Each rotor of a multirotor aircraft has an outer-rotor motor. This part is its fixed core: it holds the winding and the shaft's bearings and stands on a mounting plate.

Datum: the plate's face, with z toward the propeller.
- Plate: four M6 screws on a 176 mm circle. For cooling air it has an open centre 116 mm across and, on three sides of that, three 24 mm holes each, 21° apart at radius 79.
- Two 6205 bearings (52 × 15 mm) start at z = 26 and 69, with 28 mm spacers between their inner and their outer rings. A 38 mm lock nut turns below them, from z = 17.
- Steel stator: bore 120, from z = 34 to 76, with a round lug of 11.9 mm centred at radius 63.
- Rotor: its magnet ring, bore 182, turns over the foot from z = 16 up. Its cap lies at z = 92, with a 33 mm boss down to the upper bearing.
- Four motor leads in 8.8 mm silicone sleeves pass the plate side by side, 14 mm apart and 77 mm out from the axis, opposite the stator's lug.
- Torque peaks at 105 N m, thrust at 1300 N.
- Outdoors from -20 °C; light and well cooled.
- 1,200 a year.

Two bearings must line up with each other and with the stator. Turning from 6061 bar lets the bearing bore and the stator seat be cut in one set-up. The bore runs straight through to a shoulder at z = 26, so both bearings go in from the top, and a circlip at z = 84 holds them.

The stator is shrunk on with 0.08 mm. Aluminium shrinks more than steel, and at -20 °C the fit loses 11e-6 × 120 × 40 = 0.053 mm. A groove for the stator's lug therefore carries the torque: 105/0.06 = 1750 N. It sits in line with a spoke, which backs it.

Six spokes, 6 mm thick, join the bearing tube to a 4 mm rim. The windows between them save mass and let air through from the plate's open centre. Nine 24 mm holes in the 8 mm foot, in line with the plate's, let in more.

The part in CadQuery (millimetres):

```python
"""Stator carrier."""

import math
import cadquery as cq

FOOT_D, FOOT_T, FOOT_SCREW_R, LEAD_R, LEAD_PITCH = 200, 8, 88, 77, 14
FOOT_HOLE, FOOT_HOLE_R, FOOT_HOLE_PITCH = 24, 79, 21  # cooling air
BEARING_D = 52
BEARING_W = 15
BEARINGS_Z = (26, 69)
CLIP_Z, CLIP_D, CLIP_GROOVE = BEARINGS_Z[1] + BEARING_W, 55, 2.15  # DIN 472
STATOR_BORE = 120
STATOR_Z = 34
STATOR_H = 42
STATOR_TOP, SPOKES, SPOKE_W = STATOR_Z + STATOR_H, 6, 6
CARRIER_WINDOWS = (33.5, 56, 6.5)
SHRINK_FIT, BEARING_FIT = 0.08, 0.01  # stator on its carrier; bearing seats M7
KEY_R = 63
KEY_D = 12
CARRIER_TOP = [(63, 89), (64, 88.5), (64, STATOR_TOP), (STATOR_BORE - 2, STATOR_TOP), (STATOR_BORE + SHRINK_FIT, STATOR_TOP - 1),
               (STATOR_BORE + SHRINK_FIT, STATOR_Z),
               (124, STATOR_Z), (124, FOOT_T), (FOOT_D - 1, FOOT_T), (FOOT_D, FOOT_T - 0.5)]
CARRIER_BORE = [(BEARING_D + 2, 89), (BEARING_D - BEARING_FIT, 88), (BEARING_D - BEARING_FIT, BEARINGS_Z[0]), (46, BEARINGS_Z[0]), (46, 22)]
CARRIER_FOOT = [(FOOT_D - 1, 0), (FOOT_D, 0.5)]
CARRIER_RECESS = [(117, 0), (116, 0.5), (116, 22)]


def turned(points):
    """A solid turned about the axis, from diameters and heights."""
    return cq.Workplane("XZ").polyline([(d / 2, z) for d, z in points]).close().revolve(360, (0, 0, 0), (0, 1, 0))


def spoked(inner, outer, r, height):
    """The windows between the spokes of a wheel."""
    spokes = (
        cq.Workplane("XY")
        .polarArray(outer / 2, 0, 360, SPOKES)
        .box(outer + 2, SPOKE_W, height, centered=(True, True, False))
    )
    return cq.Workplane("XY").circle(outer).circle(inner).extrude(height).cut(spokes).edges("|Z").fillet(r)


FOOT_HOLES = [
    (FOOT_HOLE_R * math.cos(math.radians(a)), FOOT_HOLE_R * math.sin(math.radians(a)))
    for a in (90 * k + j * FOOT_HOLE_PITCH for k in (1, 2, 3) for j in (-1, 0, 1))
]
LEAD_HOLES = [(LEAD_R, k * LEAD_PITCH) for k in (-2, -1, 0, 1)]  # Hall sensors, then three phases

carrier = turned(CARRIER_TOP + CARRIER_FOOT[::-1] + CARRIER_RECESS + CARRIER_BORE[::-1])
carrier = carrier.cut(cq.Workplane("XY", origin=(0, 0, CLIP_Z)).circle(CLIP_D / 2).extrude(CLIP_GROOVE))
carrier = carrier.cut(spoked(*CARRIER_WINDOWS, STATOR_TOP))
carrier = carrier.cut(cq.Workplane("XY", origin=(-KEY_R, 0, STATOR_Z)).circle(KEY_D / 2).extrude(STATOR_H + 1))
carrier = carrier.cut(cq.Workplane("XY").polarArray(FOOT_SCREW_R, 45, 360, 4).circle(6 / 2).extrude(FOOT_T + 1))
carrier = carrier.cut(cq.Workplane("XY").pushPoints(LEAD_HOLES).circle(9 / 2).extrude(FOOT_T + 1))
carrier = carrier.cut(cq.Workplane("XY").pushPoints(FOOT_HOLES).circle(FOOT_HOLE / 2).extrude(FOOT_T + 1))

result = carrier
```
